The handlebar of a toy chopper is a flat beam, 3 mm thick and 12 mm wide. It needs a hand grip at each end, swept back by 45 degrees.

Requirements:
- It hangs under the beam from the beam's last hole, 3.2 mm across and 6 mm from the end. The child sets the sweep by turning it.
- The beam's support lies in the same layer as the grip. Its rounded end comes to 9 mm inboard of that hole, on the beam's centre line.
- Children may stack other blocks on the part that sticks out. Those have 3.2 mm holes on a 12 mm grid.
- No working load passes through it; it should come off rather than break when knocked.
- One shape must serve left and right. Yearly need: 20,000.

A single round peg in the beam's hole gives both the free choice of sweep and a joint that lets go when knocked. The peg is 3.22 mm across, 0.02 mm over the hole, and 3 mm long like the beam's thickness.

The body is a flat bar, 36 × 12 × 3 mm, with three pegs 12 mm apart on one face. The first holds it. The other two stand free above the swept-back part. The last takes further blocks; at the middle one the beam's corner is in their way. The bar is symmetrical about its length, so it sweeps to either side and one mould is enough.

At 45 degrees the inner corner points at the beam's support. Rounded to 1 mm, it clears the support by 0.9 mm.

ABS, injection moulded flat with all pegs in one half, needs no slide. Honeycomb recesses 0.5 mm deep lighten both faces.

The part in CadQuery (millimetres):

```python
"""Grip. The origin is the middle of the bar; the pegs point up, and the one at x = -12 goes into the beam's last hole."""

import cadquery as cq

PITCH = 12
HALF = PITCH / 2
THICK = 3
HOLE = 3.2
GRIP = 0.02  # interference of a peg or an axle, on the diameter: about 25 N by hand for a round peg, and elastic, so that blocks part and join again
PEG_NOSE, PEG_TAPER = 1.1, 0.04  # a peg's tapered end, and what its radius loses there
LEAD_IN = 0.3
RIB = 1
PLATE_CORNER = 1
COMB_R = 5  # honeycomb recess, to its corners
COMB_RING = 2.9  # radius of the land round each peg
COMB_DEEP = 0.5
COMB_NOTCH = (5, 4.4)  # three-sided recess between two cells at an edge: base, height
SIDES = (-1, 1)  # the two long edges
GRIP_CELLS = 3


def grid(columns, rows=1):
    """Cell centres of a block, about its middle."""
    return [((i - (columns - 1) / 2) * PITCH, (j - (rows - 1) / 2) * PITCH) for i in range(columns) for j in range(rows)]


def honeycomb(cells):
    """The recesses of the upper face: a hexagon round each cell's land, a notch between cells along the edges."""
    base, height = COMB_NOTCH
    comb = (
        cq.Workplane("XY", origin=(0, 0, THICK / 2 - COMB_DEEP))
        .pushPoints(cells)
        .polygon(6, 2 * COMB_R)
        .pushPoints(cells)
        .circle(COMB_RING)
        .extrude(COMB_DEEP)
    )
    notches = cq.Workplane("XY", origin=(0, 0, THICK / 2 - COMB_DEEP))
    for x, y in cells[:-1]:
        for s in SIDES:
            notches = notches.polyline([
                (x + HALF - base / 2, y + s * (HALF - RIB)),
                (x + HALF, y + s * (HALF - RIB - height)),
                (x + HALF + base / 2, y + s * (HALF - RIB)),
            ]).close()
    return comb, notches.extrude(COMB_DEEP)


def peg(at, length=THICK, hole=HOLE):
    """A plain round peg on the plate's upper face, with a tapered end and a lead-in."""
    full, slim = (hole + GRIP) / 2, (hole + GRIP) / 2 - PEG_TAPER
    return (
        cq.Workplane("XZ", origin=(*at, THICK / 2))
        .polyline([(0, 0), (full, 0), (full, length - PEG_NOSE), (slim, length - LEAD_IN), (slim - LEAD_IN, length), (0, length)])
        .close()
        .revolve(360, (0, 0), (0, 1))
    )


cells = grid(GRIP_CELLS)
result = cq.Workplane("XY").box(GRIP_CELLS * PITCH, PITCH, THICK).edges("|Z").fillet(PLATE_CORNER)

# the pattern is on both faces
for recess in honeycomb(cells):
    result = result.cut(recess).cut(recess.mirror("XY"))

for at in cells:
    result = result.union(peg(at))
```
